When a small quadcopter drifts into a wall, this part must touch before the propeller does. It covers the outer quarter round one motor, whose axis is the datum; the blades reach 22.5 mm from it. Two upright hooks of 2.5 mm sheet stand on the +x and +y directions, from 24.5 to 30.5 mm out. Each has a level jaw 2.46 mm high, open outward, with its seat at 27 mm. The arm under each hook springs sideways, by 0.7 mm at most as the part goes on. Pupils fit and remove the part by hand, and it mustn't shake off in flight. The hardest hit is 15 N, level, inward at 45 degrees. Nothing may reach further than 37 mm from the axis in x or y. At four per aircraft the need is 80,000 a year.

A flat quarter ring suits a level jaw, so I laser-cut it from 2.5 mm MDF, which the jaws grip by 0.04 mm. The band runs from 25.5 to 30.5 mm radius, 3 mm clear of the blade tips; at the hooks the clearance is 2 mm.

Each end has a notch 2.6 mm wide that slides over the hook's web up to the 27 mm seat. Both notches can't slide home at once in different directions. One goes on first, then the guard swings about 5 degrees, and the other rides down a ramp 0.9 mm deep until its lug snaps behind the second hook.

The seats face x and y, so 15 N at 45 degrees bears on each with 10.6 N. The hooks spring sideways and can't be counted on to stop the ends spreading, so the ring gets no sure help from its arch. At a lever of 19.8 mm to the middle of the band that gives 210 N·mm, 20 MPa in the solid 5 mm band, against MDF's limit of about 30 MPa, but it needs a test. I leave the band solid because three slots 2.2 mm wide along it, to lighten it, would raise that to 22 MPa and leave strips only 1.4 mm wide, and a hit right on one adds about 16 MPa. That makes 38 MPa, 8 MPa over the limit, and such a guard can break at the hardest hit.

CAD program (CadQuery, mm):

```python
"""Guard. Quarter ring about the motor axis. One notch is slid home on its hook first; the other then rides down its ramp and snaps over the second."""

import math
import cadquery as cq

SHEET = 2.5                     # MDF, every wooden piece; set to each batch's measured thickness
PLAY, MOUTH = 0.1, 0.4          # of a sliding fit; chamfer on the notches' mouths
EASED = SHEET + PLAY
HOOK_IN = 24.5
HOOK_SEAT = 27
HOOK_OUT = 30.5
GUARD_IN = 25.5
GUARD_BLOCK = 3.8
GUARD_HORN = 6.5
GUARD_MIDDLE = 28               # radius of the band's middle; the band stays solid, as slots would leave strips too weak for a hit
GUARD_CATCH, GUARD_RAMP = 2, (0.9, 1.3)      # the lug behind each hook, and its ramp, deep and wide: each hook's arm springs 0.7 at most


def outline(corners):
    """A plate through corners (x, y) or (x, y, radius)."""
    plate = cq.Workplane("XY").polyline([c[:2] for c in corners]).close().extrude(SHEET)
    for x, y, *r in corners:
        if r:
            plate = plate.edges(cq.selectors.NearestToPointSelector((x, y, SHEET / 2))).fillet(r[0])
    return plate


beyond, flank, lug = HOOK_OUT + 2, EASED / 2, HOOK_SEAT - GUARD_CATCH
end = [(HOOK_IN, GUARD_BLOCK, 0.8), (HOOK_IN, 0), (lug, 0), (lug, -GUARD_BLOCK - 0.4, 0.6), (HOOK_SEAT - 0.3, -GUARD_BLOCK, 1), (GUARD_MIDDLE, -GUARD_HORN, 1),
       (beyond, -GUARD_HORN), (beyond, GUARD_BLOCK)]
notch = [(HOOK_IN, flank + MOUTH), (HOOK_IN + MOUTH, flank), (HOOK_SEAT, flank), (HOOK_SEAT, -flank), (lug + GUARD_RAMP[0], -flank),
         (lug, -flank - GUARD_RAMP[1]), (HOOK_IN, -flank - GUARD_RAMP[1])]

part = (
    cq.Workplane("XY")
    .rect(beyond, beyond, centered=False)
    .extrude(SHEET)
    .cut(cq.Workplane("XY").circle(GUARD_IN).extrude(SHEET))
    .union(outline(end))
    .union(outline([(y, x, *r) for x, y, *r in end]))
    .intersect(cq.Workplane("XY").circle(HOOK_OUT).extrude(SHEET))
)
part = (
    part.edges("|Z")
    .filter(lambda e: min(e.Center().x, e.Center().y) < 0.01 - GUARD_HORN
            and math.hypot(e.Center().x, e.Center().y) > HOOK_OUT - 0.01)
    .fillet(1)
)

result = part.cut(outline(notch)).cut(outline([(y, x) for x, y in notch]))
```
